Raise a satellite receiver with a built-in compass above a drone's dome. The datum is a flat pad on the dome, 32 mm across, in a 1.5 mm plastic skin that can be drilled and reached from inside. The receiver is a disc of 62 mm diameter and 19 mm height, weighs 40 g, and has three M3 threads 6 mm deep on a 20 mm radius, at 0°, 135° and 225°. Its cable ends in a 9 × 4.5 mm plug that must pass down into the dome. A parachute cap 107 mm away rises 39 mm above the pad and must not shade the top of the receiver. The compass heading must survive every removal. Wind and landing loads stay under 2 N, outdoors; the team needs 80 a year.

Loads are tiny, so sky view, cable and heading shape this piece. I print it in PA12 powder, which makes the wide head, thin stem and foot in one.

At 37 mm high it puts the receiver's top 56 mm above the pad, 17 mm over the parachute cap. The plug measures 10.1 mm across its corners, so the bore is 11 mm. The stem is 15 mm outside, which leaves a 2 mm wall.

The 31 mm foot stays on the flat of the pad. It has three holes, 7.5 mm deep, for melted-in M3 inserts, so the screws come from inside the dome. The head is a 50 mm disc, 3 mm thick, with clearance holes on the receiver's pattern. The foot repeats the same uneven angles on an 11 mm radius. Each joint then goes together only one way, and the compass keeps its heading.

The part in build123d (millimetres):

```python
"""Antenna mast."""

import math
from build123d import *

def sin(degrees):
    return math.sin(math.radians(degrees))


def cos(degrees):
    return math.cos(math.radians(degrees))


def ring(radius, angles):
    return [(radius * cos(a), radius * sin(a)) for a in angles]


M3_CLEAR = 3.4
INSERT_D = 4
INSERT_HOLE = 7.5
MAST_L = 37
MAST_D = 15
MAST_BORE = 11  # passes the receiver's plug
MAST_KEY = (0, 135, 225)  # uneven screws at both ends keep the compass's heading
MAST_SCREWS = ring(11, MAST_KEY)
PUCK_SCREWS = ring(20, MAST_KEY)
MAST_TOP_T = 3
CUT = Mode.SUBTRACT


def rod(d, z0, z1, at=((0, 0),), plane=Plane.XY, mode=Mode.ADD):
    with Locations(*[plane.location * Pos(x, y, (z0 + z1) / 2) for x, y in at]):
        Cylinder(d / 2, abs(z1 - z0), mode=mode)


def bore(d, z0, z1, at=((0, 0),), plane=Plane.XY):
    rod(d, z0, z1, at, plane, CUT)


def outline(points, radius=0, plane=Plane.XY):
    """A polygon with rounded corners; radius is one size, or one for each corner."""
    radii = radius if isinstance(radius, list) else [radius] * len(points)
    clockwise = sum(a[0] * b[1] - a[1] * b[0] for a, b in zip(points, points[1:] + points[:1])) < 0
    with BuildSketch(plane) as sketch:
        Polygon(*(points[::-1] if clockwise else points), align=None)
        for corner, r in zip(points, radii):
            if r:
                fillet(sketch.vertices().sort_by_distance((*corner, 0))[0], r)
    return sketch.sketch


def turned(points, radius=0, mode=Mode.ADD):
    revolve(outline(points, radius, Plane.XZ), Axis.Z, mode=mode)


r, under = MAST_D / 2, MAST_L - MAST_TOP_T
with BuildPart() as mast:
    turned([(0, 0), (15.5, 0), (15, 9), (r, 11), (r, under), (25, under), (25, MAST_L), (0, MAST_L)], [0, 0, 1.5, 4, 4, 1, 0, 0])
    bore(MAST_BORE, 0, MAST_L)
    bore(INSERT_D, 0, INSERT_HOLE, MAST_SCREWS)
    bore(M3_CLEAR, under, MAST_L, PUCK_SCREWS)

result = mast.part
```
